An air-blast oil cooler of about 40 kg with its oil hangs behind the slotted front panel of a shore cabinet, and two members carry it, one 550 mm above the other. Each spans 618.8 mm between two steel posts. From the left post, the cooler's M8 bolts lie at 113 and 513 mm, and its centre of mass is 100 mm behind the members. The panel's inner face is 25 mm in front of their middle plane, and air must pass freely between them. The cabinet travels by lorry, with jolts of 3 g. The year's need is 80.

Air flow and the 25 mm to the panel call for something flat, so I use 38.1 x 6.35 mm bar set on edge. It covers only 38 mm of the cooler's height, and the M8 bolt heads still fit behind the panel. S235 welds to the posts and takes the cabinet's paint.

The flat way is the weak one. In a 3 g jolt fore and aft each strap takes 590 N, and the cooler's overhang adds 71. With half at each bolt, up to 113 mm from a post, bending is 330 × 0.113 = 37 N m, over the 196 mm³ that the bolt's hole leaves. That is 190 MPa against a yield of 235, with the ends counted as free to turn.

Sawing to length and drilling two 9 mm holes is all the work.

CAD program (FreeCAD, mm):

```python
"""Cooler strap. It lies along z, with y up; z counts from the cabinet's left end, and the left post's face is at z = 943.05."""

import FreeCAD as App
import Part
from FreeCAD import Vector

T6 = 6.35
CLEAR = {3: 3.4, 5: 5.5, 6: 6.6, 8: 9, 10: 11, 12: 13.5, 16: 17.5}
CAB_L = 1600
TUBE = 38.1
HALF = TUBE / 2
MID_U = 924
VENT_U = 1256
COOLER_BOLTS = (-200, 200)


def make_cooler_strap():
    z0 = MID_U + HALF
    z1 = CAB_L - TUBE
    strap = Part.makeBox(T6, TUBE, z1 - z0, Vector(-T6 / 2, -HALF, z0))
    holes = [
        Part.makeCylinder(CLEAR[8] / 2, 2 * T6, Vector(-T6, 0, VENT_U + u), Vector(1, 0, 0))
        for u in COOLER_BOLTS
    ]
    return strap.cut(holes)


result = make_cooler_strap()
Part.show(result)
```
